- Holds two antennas and a positioning module behind a quadcopter's body, and should survive knocks on the mast.
- Datum: midway between the feet of two upright posts, 5 mm across, 22.5 mm high and 16 mm apart. It attaches to them by hand, without screws.
- Video mast: 133 mm long, about 10 g, on an SMA jack with a 6.35 mm thread and a hexagon 8 mm across flats. It stands 32.8 mm aft and 12.6 mm up, and leans 35° aft. The jack must not turn when the mast is screwed on.
- Positioning module: 12 x 17 x 5 mm, 3 g, ahead of the mast, with its face square to the mast and nothing metallic over it.
- Control antenna: a crosswise rod, 15.9 mm aft and 0.6 mm up. Its hub is 35 mm long and 4 mm thick, but 5.6 mm thick over the middle 24.6 mm. It must be replaceable by hand.
- A six-wire harness and two thin coaxial leads, one for the jack and one for the control antenna, arrive from the front.
- Dry outdoor use; 50,000 a year.

Knocks on a long mast call for a material that gives, and so do joints without screws. The mount is moulded in TPU of 60 Shore D, in one piece. A slide at each side forms the outer walls, and faces along the pull have draft. The sides of the module's room are up to 10 mm deep and would drag along the core if they were straight, so they have 1°, as do those of the arch and of the two ribs, and the flat for the gate. Along the slides' pull, the walls' windows and the rod antenna's seats are drawn straight, and must get 1° of draft before the mould is made.

- **Sleeves:** their bore is 4.85 mm at half height, so they stretch by 3% and grip the posts. They widen toward both ends, which lets the core pins out.
- **Walls:** 3.2 mm thick at the lower edge and a little more above, flaring out from the sleeves to 32 mm overall.
- **Deck:** 3 mm thick, square to the mast. Two ribs underneath stand 8.3 mm apart at their roots and keep the jack's hexagon from turning.
- **Module's block:** closed on top, since plastic lets the signal through. The module goes in from below and snaps past two beads of 0.7 mm. Play and the room's draft take 0.2 mm of that, so they hold 0.5 mm of each edge; beads of 0.6 mm would hold 0.4 mm. An arch 11 mm wide in the front admits the harness and the jack's lead; the control antenna's lead passes below the block.
- **Rod antenna:** its 4 mm hub clicks up into both walls through a throat of 3.2 mm.

The part in CadQuery (millimetres):

```python
"""Tail mount. Origin between the feet of the rear standoffs."""

import math
import cadquery as cq

PLATE_T = 2.5
ARM_T = 5
BOTTOM_Z = 3
ARM_Z = BOTTOM_Z + PLATE_T
CLAMP_Z = ARM_Z + ARM_T
BAY_Z = CLAMP_Z + PLATE_T
STANDOFF_D, STANDOFF_LONG = 5, 30
STANDOFF_SHORT = STANDOFF_LONG - ARM_T - PLATE_T
TAIL_POST = (104.5, 8)
GNSS = (12, 17, 5)
MAST_X, MAST_Z, MAST_LEAN = 137.3, 25.6, 35
TAIL_L, TAIL_W, TAIL_WALL, TAIL_FLARE = 44, 32, 3.2, 8  # the walls flare out from the sleeves over TAIL_FLARE
TAIL_LOW, TAIL_HIGH, TAIL_DRAFT = -8, 30, 1
DECK_FRONT, DECK_END, DECK_T = -10.5, -2.5, 3
SLEEVE_D, SLEEVE_BORE = 8.4, STANDOFF_D - 0.15  # at half height, where the sleeves stretch and grip the standoffs
SLEEVE_DRAFT = 0.11  # a side, over half of the height
HOOD_FRONT, HOOD_BACK, HOOD_TOP, HOOD_UNDER, HOOD_R = -21, -8.5, 2.8, -7.8, 4  # the closed block over the positioning module
HOOD_FOOT, HOOD_BACK_R, HOOD_EDGE = -5.5, 2.5, 0.8  # where its back meets the deck; radii of the rear corners and round the top
GNSS_U, GNSS_ROOF, GNSS_PLAY, GNSS_BEAD = -13.3, 0.4, 0.1, 0.7  # the module goes in from below, and two beads keep it under the roof
NOTCH_W, NOTCH_TOP, NOTCH_R = 11, -4.8, 2.5  # the arch in the block's front, for harness and pigtail
SMA_D = 6.35
SMA_HEX = 8
SMA_HEX_T, SMA_PLAY, SMA_RIB, SMA_BOSS_D, GATE_U = 2, 0.3, (8.4, 1.8), 13, 5.6  # the jack's hexagon sits between two ribs under the deck; the boss ends in a flat for the gate
DIPOLE_U = -7
DIPOLE_W = -19.5
DIPOLE_HUB = 4
DIPOLE_THROAT, DIPOLE_MOUTH = 3.2, 5.2  # the dipole clicks up into both walls, through a throat that gives


def both_sides(half):
    """The corners of a whole outline, from those on the +y side."""
    return half + [(x, -y, r) for x, y, r in reversed(half)]


def rounded(corners):
    """A sketch through corners (x, y, radius)."""
    sketch = cq.Sketch().polygon([c[:2] for c in corners + corners[:1]])
    for x, y, radius in corners:
        if radius:
            sketch = sketch.reset().vertices(cq.selectors.NearestToPointSelector((x, y, 0))).fillet(radius)
    return sketch.reset()


def turned(profile):
    """A round piece at each of the two standoffs, from its half section (radius, z)."""
    piece = cq.Workplane("XZ").polyline(profile).close().revolve(360, (0, 0, 0), (0, 1, 0))
    return piece.translate((0, TAIL_POST[1], 0)).union(piece.translate((0, -TAIL_POST[1], 0)))


LEAN = math.radians(MAST_LEAN)
DECK = cq.Plane(
    origin=(MAST_X - TAIL_POST[0], 0, MAST_Z - BAY_Z),
    xDir=(math.cos(LEAN), 0, -math.sin(LEAN)),
    normal=(math.sin(LEAN), 0, math.cos(LEAN)),
)
SIDE_LEAN = math.tan(math.radians(TAIL_DRAFT)) / math.cos(LEAN)  # sideways per mm along w; it gives faces that run along u their draft along z


def across(y):
    """The workplane of the mount's side views, (u, w), at that y; it faces -y."""
    return cq.Workplane(cq.Plane(DECK.toWorldCoords((0, y, 0)), DECK.xDir, (0, -1, 0)))


def facing_aft(u, w):
    """The workplane of sections (y, w) with its origin at that u and w; it faces along u."""
    return cq.Workplane(cq.Plane(DECK.toWorldCoords((u, 0, w)), (0, 1, 0), DECK.xDir))


def tail_room():
    """The room between the two walls, which narrows upward by the draft."""
    half, post = TAIL_W / 2 - TAIL_WALL, TAIL_POST[1]
    outline = rounded(both_sides([(TAIL_L, half, 0), (TAIL_FLARE, half, 5), (1, post, 2), (-SLEEVE_D, post, 0)]))
    return cq.Workplane("XY", origin=(0, 0, TAIL_LOW)).placeSketch(outline).extrude(TAIL_HIGH - TAIL_LOW, taper=TAIL_DRAFT)


def sleeve_bores():
    """Both bores; each opens toward its two ends."""
    top, middle, bore = STANDOFF_SHORT, STANDOFF_SHORT / 2, SLEEVE_BORE / 2
    mouth = bore + SLEEVE_DRAFT
    return turned([(0, 0), (mouth + 0.4, 0), (mouth, 0.8), (bore, middle), (mouth, top - 0.8), (mouth + 0.4, top), (0, top)])  # with a lead-in


def hood_hollow():
    """The module's room under the roof, open straight downward, and the arch in front of it."""
    front, back, side = GNSS_U - GNSS[0] / 2 - GNSS_PLAY, GNSS_U + GNSS[0] / 2 + GNSS_PLAY, GNSS[1] / 2 + GNSS_PLAY
    deep, low, slant = GNSS_ROOF - HOOD_UNDER + 1, NOTCH_TOP - HOOD_UNDER + 1, math.tan(math.radians(MAST_LEAN + TAIL_DRAFT))
    hollow = (
        across(TAIL_W / 2)
        .polyline([(front, GNSS_ROOF), (front, GNSS_ROOF - deep), (back + deep * slant, GNSS_ROOF - deep), (back, GNSS_ROOF)])
        .close()
        .extrude(TAIL_W)
    )
    wide = side + deep * SIDE_LEAN
    sides = (
        facing_aft(HOOD_FRONT, GNSS_ROOF)
        .polyline([(side, 0), (-side, 0), (-wide, -deep), (wide, -deep)])
        .close()
        .extrude(TAIL_L)
    )  # the room's sides, which widen downward
    foot = NOTCH_W / 2 + low * SIDE_LEAN
    arch = (
        facing_aft(HOOD_FRONT, NOTCH_TOP)
        .placeSketch(rounded([(NOTCH_W / 2, 0, NOTCH_R), (-NOTCH_W / 2, 0, NOTCH_R), (-foot, -low, 0), (foot, -low, 0)]))
        .extrude(front - HOOD_FRONT)
    )
    return hollow.intersect(sides).union(arch)


def make_hood(room):
    slant = math.tan(math.radians(MAST_LEAN + 2 * TAIL_DRAFT))
    hood = (
        across(TAIL_W / 2)
        .polyline([(HOOD_FRONT, HOOD_UNDER), (HOOD_BACK, HOOD_UNDER), (HOOD_BACK, -1), (HOOD_FOOT + slant, -1), (HOOD_FOOT - HOOD_TOP * slant, HOOD_TOP), (HOOD_FRONT, HOOD_TOP)])
        .close()
        .extrude(TAIL_W)
        .intersect(room)
    )
    for rear, radius in ((False, HOOD_R), (True, HOOD_BACK_R)):
        face = hood.faces(cq.selectors.DirectionMinMaxSelector(DECK.xDir, rear))
        hood = face.edges().filter(lambda edge: abs(edge.Center().y) > 1).fillet(radius)
    return hood.faces(cq.selectors.DirectionMinMaxSelector(DECK.zDir, True)).edges().fillet(HOOD_EDGE)


def make_deck(room):
    length = DECK_END - HOOD_BACK + 1
    deck = cq.Workplane(DECK).moveTo(DECK_END - length / 2, 0).rect(length, TAIL_W).extrude(-DECK_T).intersect(room)
    deck = deck.union(cq.Workplane(DECK).circle(SMA_BOSS_D / 2).extrude(-DECK_T))
    near, far, slim = (SMA_HEX + SMA_PLAY) / 2, (SMA_HEX + SMA_PLAY) / 2 + SMA_RIB[1], SMA_HEX_T * SIDE_LEAN  # the ribs get slimmer downward
    for way in (1, -1):
        rib = (
            facing_aft(DECK_END - SMA_RIB[0] / 2, -DECK_T)
            .polyline([(way * near, 0), (way * far, 0), (way * (far - slim), -SMA_HEX_T), (way * (near + slim), -SMA_HEX_T)])
            .close()
            .extrude(SMA_RIB[0])
        )
        deck = deck.union(rib)
    deck = deck.cut(cq.Workplane(DECK).circle((SMA_D + SMA_PLAY) / 2).extrude(-DECK_T))  # for an SMA bulkhead jack
    gate = cq.Plane(DECK.toWorldCoords((GATE_U, 0, 0)), (0, 1, 0), (1, 0, -math.tan(math.radians(TAIL_DRAFT))))
    return deck.cut(cq.Workplane(gate).rect(TAIL_W, TAIL_W).extrude(TAIL_W))


side = [(-30.9, -14, 0), (-22.8, -25, 0), (-3.5, -25, 1), (0.5, -21, 2), (0.5, 0, 3), (DECK_FRONT, 0, 0.5), (DECK_FRONT, -9, 2), (-14, -13.3, 3)]
windows = [[(-8.2, -3.3, 0.5), (-8.2, -9.5, 0.5), (-2.7, -3.3, 0.5)], [(-1.5, -5, 0.5), (-8.2, -12.5, 0.5), (-1.5, -12.5, 0.5)],
           [(-18, -19.5, 0.4), (-16.6, -20.6, 0.4), (-13.9, -16.9, 0.4), (-16, -16.6, 0.4)], [(-15.4, -21.6, 0.4), (-13.4, -22.2, 0.4), (-11.3, -19.3, 0.4), (-12.7, -17.9, 0.4)]]
outside, root = TAIL_W / 2, TAIL_POST[1] + SLEEVE_D / 2 - 0.6
room = tail_room()
deck, hood, hollow = make_deck(room), make_hood(room), hood_hollow()

mount = across(outside).placeSketch(rounded(side)).extrude(TAIL_W)
for window in windows:
    mount = mount.cut(across(outside).placeSketch(rounded(window)).extrude(TAIL_W))

# seat for the dipole, with its throat and a flared mouth
seat = across(outside).moveTo(DIPOLE_U, DIPOLE_W).circle(DIPOLE_HUB / 2).extrude(TAIL_W)
throat = (
    across(outside)
    .center(DIPOLE_U, DIPOLE_W)
    .polyline([(DIPOLE_THROAT / 2, 0), (DIPOLE_THROAT / 2, -2.5), (DIPOLE_MOUTH / 2, -6), (-DIPOLE_MOUTH / 2, -6), (-DIPOLE_THROAT / 2, -2.5), (-DIPOLE_THROAT / 2, 0)])
    .close()
    .extrude(TAIL_W)
)
mount = mount.cut(seat.union(throat))

plan = (
    cq.Workplane("XY", origin=(0, 0, TAIL_LOW))
    .placeSketch(rounded(both_sides([(0, root, 0), (TAIL_FLARE, outside, 8), (TAIL_L - 2, outside, 0)])))
    .extrude(TAIL_HIGH - TAIL_LOW)
)
mount = mount.intersect(plan).cut(room).union(deck).union(hood).cut(hollow)

bead_y = GNSS[1] / 2 + GNSS_PLAY + (GNSS[2] + GNSS_BEAD) * SIDE_LEAN
beads = (
    facing_aft(GNSS_U - 1 - GNSS[0] / 4, GNSS_ROOF - GNSS[2] - GNSS_BEAD)
    .pushPoints([(bead_y, 0), (-bead_y, 0)])
    .circle(GNSS_BEAD)
    .extrude(GNSS[0] / 2)
)
sleeves = turned([(0, 0), (SLEEVE_D / 2 - SLEEVE_DRAFT, 0), (SLEEVE_D / 2 + SLEEVE_DRAFT, STANDOFF_SHORT), (0, STANDOFF_SHORT)])
mount = mount.union(beads).union(sleeves).cut(sleeve_bores())

result = mount
```
